Design the rear half of a driverless carrier's outer shell. It gets knocked by trolleys, and keeps dust and hands out. The datum is the vehicle's middle on the floor: x to the rear, y to the right, z up.

- The whole body is 800 x 550 mm with corners of 60 mm radius, from z = 27 to 207. The front half joins at x = 0.
- Deck and floor plate inside are 791 x 541 mm. Leave 3 mm round them.
- Wheels, 176 mm, stand at x = 0, z = 88, flush with the sides. They rise by 11.5 and have shoulders of 5 mm radius.
- Left side: a door of 208 x 98 mm, corners 9, middle at x = 217, z = 141.
- Each rear corner: a light 18 mm high at z = 137, from x = 333 round to 170 off the middle.
- Rear face: 22 mm panel fittings at (y, z) = (±120, 137), (0, 176) and (80, 176). Bumper screws M4 at y = ±60 and ±180, z = 56. An 8 mm lead hole at y = 207, z = 56.
- 300 a year, no press dies.

Without dies, the shell has to come from flat sheet. I cut a blank about 1.3 m long from 1.5 mm DC01, with every opening lasered while it is flat, and then roll the two 60 mm corners. DC01 rolls and welds easily, and 1.5 mm leaves exactly the 3 mm asked for round deck and floor plate.

The joint at x = 0 falls over the wheels. There an arch of 100 mm radius about the axle leaves only 19 mm of height, so each seam is short. The arch clears the tyre by 12 mm at rest. At full rise the tyre's rounded shoulder still passes under it.

The door's opening is 210 x 100, for 1 mm of gap all round. It leaves strips of about 13 mm to the arch and 11 to the light, which are the narrowest places of the sheet. The strip over the door is weaker still: it is 16 mm high, but 210 long. The 4 mm ledge that carries the deck is welded on behind it and stiffens it. Panel holes are 22.3 mm, the standard size for these fittings. The bumper's M4 screws get 5.5 mm holes, to take up welding scatter.

The model, in build123d:

```python
"""Rear skirt."""

from build123d import *

SIDES = (-1, 1)  # left, right
CLEAR = {3: 3.4, 4: 4.5, 5: 5.5, 6: 6.6, 8: 9}  # clearance holes
LENGTH, WIDTH, CORNER_R = 800, 550, 60
SKIRT_Z, SKIRT_TOP, SKIN = 27, 207, 1.5
END, SIDE = LENGTH / 2, WIDTH / 2
WHEEL_D = 176
ARCH_R = 100
AXLE_Z = WHEEL_D / 2
LEAD_HOLE = 8
LIGHT_Z, LIGHT_H, LIGHT_X, LIGHT_Y = 137, 18, 333, 170  # all four corners
BUMPER_Z = 56
BUMPER_SCREWS = (-180, -60, 60, 180)
RIBBON_LEAD_Y = 207  # hole for the leads of the switch in the bumper
PANEL_HOLE = 22.3
HATCH_X, HATCH_Z = 217, 141
HATCH_W = 210
HATCH_H = 100
HATCH_R = 10
CHARGE_Y, RELEASE_Y = 120, -120  # charging socket and brake release button in the rear face
DATA_Z, ANTENNA_Y, SERVICE_Y = 176, 0, 80  # WLAN antenna and Ethernet service socket above them, inside the rear bumper's reach


def level(z):
    return Plane.XY.offset(z)


def rear(y, z, depth=0):
    return Plane((END - depth, y, z), (0, 1, 0), (1, 0, 0))


def side(s, x, z, depth=0):
    return Plane((x, s * (SIDE - depth), z), (-s, 0, 0), (0, s, 0))


def plan(inset):
    """The body's outline, so far inside the skin."""
    with BuildSketch() as sketch:
        RectangleRounded(LENGTH - 2 * inset, WIDTH - 2 * inset, CORNER_R - inset)
    return sketch.sketch


def band(outer, inner):
    with BuildSketch() as sketch:
        add(plan(outer))
        add(plan(inner), mode=Mode.SUBTRACT)
    return sketch.sketch


def arch(plane, radius, centre=AXLE_Z):
    """An arch about a centre at this height, open to the skirt's lower edge."""
    with BuildSketch(plane) as sketch:
        with BuildLine():
            Polyline((-radius, 0), (-radius, SKIRT_Z - centre), (radius, SKIRT_Z - centre), (radius, 0))
            ThreePointArc((radius, 0), (0, radius), (-radius, 0))
        make_face()
    return sketch.sketch


def skirt_half(sx):
    """One half of the skirt, with its wheel arches and light slots; the halves meet over the wheels."""
    with BuildPart() as part:
        extrude(level(SKIRT_Z) * band(0, SKIN), amount=SKIRT_TOP - SKIRT_Z)
        split(bisect_by=Plane.YZ, keep=Keep.TOP if sx > 0 else Keep.BOTTOM)
        extrude(arch(Plane.XZ.shift_origin((0, 0, AXLE_Z)), ARCH_R), amount=WIDTH, both=True, mode=Mode.SUBTRACT)
        with Locations(*[(sx * END, s * SIDE, LIGHT_Z) for s in SIDES]):
            Box(2 * (END - LIGHT_X), 2 * (SIDE - LIGHT_Y), LIGHT_H, mode=Mode.SUBTRACT)
    return part.part


def bumper_holes(screw):
    """For the bumper's screws, about its middle."""
    with BuildSketch() as sketch:
        with Locations(*[(y, 0) for y in BUMPER_SCREWS]):
            Circle(screw / 2)
    return sketch.sketch


def rear_openings():
    """As seen from behind, with y the height above the floor."""
    with BuildSketch() as sketch:
        with Locations((CHARGE_Y, LIGHT_Z), (RELEASE_Y, LIGHT_Z), (ANTENNA_Y, DATA_Z), (SERVICE_Y, DATA_Z)):
            Circle(PANEL_HOLE / 2)
        with Locations((0, BUMPER_Z)):
            add(bumper_holes(CLEAR[5]))
        with Locations((RIBBON_LEAD_Y, BUMPER_Z)):
            Circle(LEAD_HOLE / 2)
    return sketch.sketch


with BuildPart() as part:
    add(skirt_half(1))
    with BuildSketch(side(-1, HATCH_X, HATCH_Z)):
        RectangleRounded(HATCH_W, HATCH_H, HATCH_R)
    with BuildSketch(rear(0, 0)):
        add(rear_openings())
    extrude(amount=-SKIN, mode=Mode.SUBTRACT)

result = part.part
```
